This is the iron of a brake magnet that pulls a 58 mm steel plate against six springs, each 5.4 mm across, 16.6 mm long as fitted and pushing 44 N. With z = 0 at the pole face and angles about the shaft, it houses a coil bobbin of 26.2 mm bore, 42.3 mm outside and 17.3 mm length, whose two 1.6 mm leads leave at 90°; three posts with 4.34 × 3 mm feet stand on a 51 mm circle at 20°, 140° and 260°, their M2.5 screws reaching z = 10.1, and three screws with 4.5 mm heads on a 50 mm circle at 60°, 180° and 300° are driven through it. An 11.5 mm hub turns in the middle to z = 1.9, 7 mm screw heads must pass outside at 33.3 mm from the axis, the plate moves 0.1 mm, the air is dry, and 3,000 are needed a year.

The iron must carry flux and be cheap to cut, so I turn it from free-cutting low-carbon bar and plate it with zinc. At 58 mm across it leaves 0.8 mm to the passing screw heads.

The coil groove runs from 26 to 42.8 mm diameter and is 18 mm deep. In a length of 23 mm that leaves a 5 mm back, whose section at the inner pole is π × 26 × 5 = 408 mm², matching the pole's 398 mm². The 13 mm bore clears the hub.

The spring pockets go in the outer pole, on a 50 mm circle, where they take 12% of its section; in the inner pole they would take 37%. They are 16.5 mm deep, so that with the 0.1 mm gap the springs stand at 16.6 mm. The wall to the groove is then 0.8 mm.

Each post has a 4.4 mm seat above its thread. Holes of 4.8 mm let the screw heads and key through, and a milled slot, 7.5 mm wide, lets the leads out.

The part in FreeCAD (millimetres):

```python
"""Brake body."""

import math
import FreeCAD as App
import Part
from FreeCAD import Vector

M25 = 2.5
M25_CORE = 2.05
LEAD_IN = 0.3
BRAKE_D, BRAKE_CIRCLE, POST_CIRCLE, BODY_L, BODY_CHAMFER = 58, 50, 51, 23, 0.5
POST_SEAT_D = 4.4
POST_SEAT_DEPTH = 3.3
BRAKE_BORE, COIL_GROOVE_IN, COIL_GROOVE_OUT, COIL_GROOVE_DEPTH = 13, 26, 42.8, 18
KEY_HOLE_D, POST_THREAD_DEPTH, POST_DRILL_DEPTH = 4.8, 11, 13
EXIT_W = 7.5
EXIT_DEPTH = 6.5
POCKET_D = 5.6
POCKET_DEPTH = 16.5
WINDING_D = 41.9
SCREW_ANGLES, POST_ANGLES = (60, 180, 300), (20, 140, 260)
SPRING_ANGLES = (40, 110, 160, 230, 280, 350)  # three pairs, clear of the lead exit


def polar(radius, angle):
    return Vector(radius * math.cos(math.radians(angle)), radius * math.sin(math.radians(angle)), 0)


def on_circle(angles, circle=BRAKE_CIRCLE):
    return [polar(circle / 2, a) for a in angles]


POST_PLACES = on_circle(POST_ANGLES, POST_CIRCLE)


def turned(points):
    """A round piece, from the (radius, z) points of its half section."""
    corners = [Vector(r, 0, z) for r, z in points]
    section = Part.Face(Part.makePolygon(corners + corners[:1]))
    return section.revolve(Vector(0, 0, 0), Vector(0, 0, 1), 360)


def ring(bore, outside, start, end, inner=0.0, outer=0.0):
    """A ring, with chamfers at its bore and its rim."""
    a, b = bore / 2, outside / 2
    points = [(a + inner, start), (b - outer, start), (b, start + outer), (b, end - outer),
              (b - outer, end), (a + inner, end), (a, end - inner), (a, start + inner)]
    return turned(list(dict.fromkeys(points)))


def lead_exit():
    return Part.makeBox(EXIT_W, BRAKE_D / 2, EXIT_DEPTH, Vector(-EXIT_W / 2, WINDING_D / 2, 0))


body = ring(BRAKE_BORE, BRAKE_D, 0, BODY_L, BODY_CHAMFER, BODY_CHAMFER)
cuts = [ring(COIL_GROOVE_IN, COIL_GROOVE_OUT, 0, COIL_GROOVE_DEPTH), lead_exit()]
for p in on_circle(SCREW_ANGLES):
    cuts.append(Part.makeCylinder(KEY_HOLE_D / 2, BODY_L + 2, p - Vector(0, 0, 1)))
for p in on_circle(SPRING_ANGLES):
    cuts.append(Part.makeCylinder(POCKET_D / 2, POCKET_DEPTH, p))
for p in POST_PLACES:
    cuts.append(Part.makeCone(POST_SEAT_D / 2 + LEAD_IN, POST_SEAT_D / 2, LEAD_IN, p))
    cuts.append(Part.makeCylinder(POST_SEAT_D / 2, POST_SEAT_DEPTH, p))
    cuts.append(Part.makeCylinder(M25 / 2, POST_THREAD_DEPTH, p))
    cuts.append(Part.makeCylinder(M25_CORE / 2, POST_DRILL_DEPTH, p))
for tool in cuts:
    body = body.cut(tool)

result = body
Part.show(result)
```
